Senses the suction in a furnace's exhaust stack, so that a switch can stop the heating if extraction fails. Heights are from the roof's top face, radii from the stack's axis.

- At 400 m³/h the suction is about 200 Pa. The switch opens at 110 Pa.
- It must sense in the throat above the stack's flange, at about 119 mm, and ahead of the damper, so that a shut damper can't feign a flow. The air flows upward and mustn't blow into the opening.
- Stack pipe: 304 stainless, inside radius 73.5 mm, from 0 to 97 mm. The probe is held here.
- Flange bore above it: radius 54 mm. Duct and its adaptor, from 108 mm: radius 48.5 mm.
- Damper blade: sweeps a 47 mm radius about a point on the axis at 177 mm.
- A silicone hose, 6 × 4 mm, is pushed on below the roof sheet, which is 1.5 mm thick.
- Warm air; 20 a year.

The probe has to lead the throat's pressure down to a hose under the roof. A plain tube does this: 304 stainless, 6 mm outside and 4 mm inside, about 146 mm long, bent and then welded to the stack pipe.

Its lower part lies against the pipe's wall, where it can be welded, and ends 15 mm below the roof's top face. That leaves 13.5 mm under the sheet for the hose.

A straight tube along the wall would run into the flange, whose bore is only 54 mm in radius. Two bends of about 42° therefore bring the axis in from 70.5 to 35 mm. Their radius is 20 mm, a little over three tube diameters.

The top ends at 119 mm, clear of the blade's sweep, which starts at 130 mm. It is cut square and opens downstream, so the air doesn't blow into it. In a 97 mm duct the tube blocks 0.4% of the area.

The model, in CadQuery:

```python
"""Stack probe."""

import math
import cadquery as cq

FURNACE_L = 1372
CABINET_H = 1041
FOOT_H, STAND_H = 51, 254
STAND_TOP = FOOT_H + STAND_H
ROOF = STAND_TOP + CABINET_H
MID_X = FURNACE_L / 2
SKIN = 1.5
STACK_D = 150
STACK_H = 97
FLANGE_T = 29
FLANGE_SOCKET = 15
FLANGE_TOP = ROOF + STACK_H - FLANGE_SOCKET + FLANGE_T
LINE_D = 6
LINE_BORE = 4
LINE_BEND = 20
STACK_WALL = (STACK_D - LINE_D) / 2 - SKIN
STACK_PROBE = [(MID_X + x, 0, z) for x, z in ((STACK_WALL, ROOF - 15), (STACK_WALL, ROOF + 35), (35, ROOF + 75), (35, FLANGE_TOP + 8))]


def bent_tube(points, d, inside, radius):
    """Tube bent through the corners; the first of them is the piece's origin."""
    corners = [cq.Vector(*point) - cq.Vector(*points[0]) for point in points]
    path = cq.Workplane("XZ").moveTo(0, 0)
    for before, corner, after in zip(corners, corners[1:], corners[2:]):
        back = (before - corner).normalized()
        ahead = (after - corner).normalized()
        setback = radius / math.tan(back.getAngle(ahead) / 2)
        start = corner + back * setback
        end = corner + ahead * setback
        path = path.lineTo(start.x, start.z).tangentArcPoint((end.x, end.z), relative=False)
    path = path.lineTo(corners[-1].x, corners[-1].z)
    return cq.Workplane("XY").circle(d / 2).circle(inside / 2).sweep(path)


def make_stack_probe():
    return bent_tube(STACK_PROBE, LINE_D, LINE_BORE, LINE_BEND)


result = make_stack_probe()
```
